This is the payload table of a linear stage, bridging a fixed dust cover. Zero is the carriage's centre, with x across and y along the travel.

It rests on two ears, x = ±255 to ±280 mm and 306 mm long, with M5 threads at (±272, ±47) and (±272, ±142). Two 8 mm dowels at (±265, 70) stand 10 mm up, 9 mm of it at full diameter. The cover lies 3 mm below the ear tops. Brackets on the ears' outer faces rise 2.5 mm above them. The payload face may be 35 mm above.

Payloads need M6 in 50, 100, 150 and 200 mm squares, six M5 on a 174 mm circle, six M6 on a 250 mm circle, and M8 on a 250 mm square and a 525 x 250 mm rectangle.

They weigh up to 200 kg. A bumper stop puts 9.3 kN along y through the joint. Scans accelerate at 10 m/s², so weight matters. Laser dust falls on it. Build 60 yearly.

Thickness is the main choice here, and I take 15 mm. The M6 tap drills go 12 mm deep and leave a 3 mm floor, so no screw or dust reaches the cover. With 2,000 N at the centre and 544 mm between screw rows, the stress is (2,000 × 544/4)/(306 × 15²/6) = 24 MPa. The sag is about 1.1 mm, within the 3 mm gap. Each further millimetre would add 56 × 30.6 × 0.1 × 2.7 = 463 g to accelerate.

The plate is 560 x 306 mm, flush with the ears, so the brackets beside it stay clear. It is milled from 6061-T6 and anodised; 60 a year justify no die.

Eight M5 screws sit in 7 mm deep counterbores, below the payload face. One dowel enters a round hole, the other a slot along x, which absorbs spacing error but still holds y. A bumper stop presses them with 9,300/(2 × 8 × 9) = 65 MPa. The slot is 11 mm deep, which leaves 1 mm of room above its 10 mm high dowel and a 4 mm floor. At 10 mm deep, a dowel that stands slightly proud would hold the table off its ear. Twelve further M6 threads lie toward the sides.

The part in CadQuery (millimetres):

```python
"""Table."""

from math import cos, radians, sin
import cadquery as cq


def quad(*points):
    """Each point in all four quadrants."""
    return sorted({(i * x, j * y) for x, y in points for i in (-1, 1) for j in (-1, 1)})


def row(n, pitch):
    """n places about zero."""
    return [(k - (n - 1) / 2) * pitch for k in range(n)]


def ring(n, d):
    """n places on a circle."""
    return [(d / 2 * cos(radians(360 * k / n)), d / 2 * sin(radians(360 * k / n))) for k in range(n)]


G18 = 9.728  # pipe thread G1/8
PITCH = {3: 0.5, 4: 0.7, 5: 0.8, 6: 1, 8: 1.25, G18: 0.907}
CLEAR = {3: 3.4, 4: 4.5, 5: 5.5, 6: 6.6}
CBORE = {3: (6.5, 3.5), 4: (8, 5), 5: (10, 7), 6: (11, 6)}
DOWEL_L = 20
DOWEL_PILOT = 7.8
DOWEL_FIT = 8.03
DOWEL_SLOT = 11
DOWEL_DEPTH = DOWEL_L / 2
WIDTH = 560
BOLT_X = 262.5
TABLE_L, TABLE_T, TABLE_CORNER, GRID = 306, 15, 5, 25
TABLE_SCREWS = quad((272, 47), (272, 142))
TABLE_DOWELS = [(x, 70) for x in row(2, 530)]
TABLE_TAPS = {  # thread: places, depth
    5: (ring(6, 174), 9),
    6: (quad(*[(GRID * k, GRID * k) for k in range(5)], *[(GRID * (k + 4), GRID * k) for k in (2, 3, 4)]) + ring(6, 250), 9),
    8: (quad((125, 125), (BOLT_X, 125)), 8)}


def core(m):
    """Tap drill."""
    return round(m - PITCH[m] + 0.01, 1)


def drilled(m, depth):
    """Depth of the tap drill under a blind thread."""
    return depth + 3 * PITCH[m]


table = (
    cq.Workplane("XY")
    .box(WIDTH, TABLE_L, TABLE_T, centered=(True, True, False))
    .edges("|Z")
    .chamfer(TABLE_CORNER)
    .faces(">Z")
    .workplane()
    .pushPoints(TABLE_SCREWS)
    .cboreHole(CLEAR[5], *CBORE[5])
)
for m, (points, depth) in TABLE_TAPS.items():  # M6 on the 25 mm optical table grid
    table = (
        table.pushPoints(points)
        .hole(m, depth)
        .pushPoints(points)
        .hole(core(m), drilled(m, depth))
    )

dowels = (
    cq.Workplane("XY")
    .pushPoints(TABLE_DOWELS[:1])
    .circle(DOWEL_FIT / 2)
    .extrude(DOWEL_DEPTH)
    .pushPoints(TABLE_DOWELS[:1])
    .circle(DOWEL_PILOT / 2)
    .extrude(DOWEL_DEPTH + 1)
    .pushPoints(TABLE_DOWELS[1:])
    .slot2D(DOWEL_SLOT, DOWEL_FIT)
    .extrude(DOWEL_DEPTH + 1)  # room above the dowel
)

result = table.cut(dowels)
```
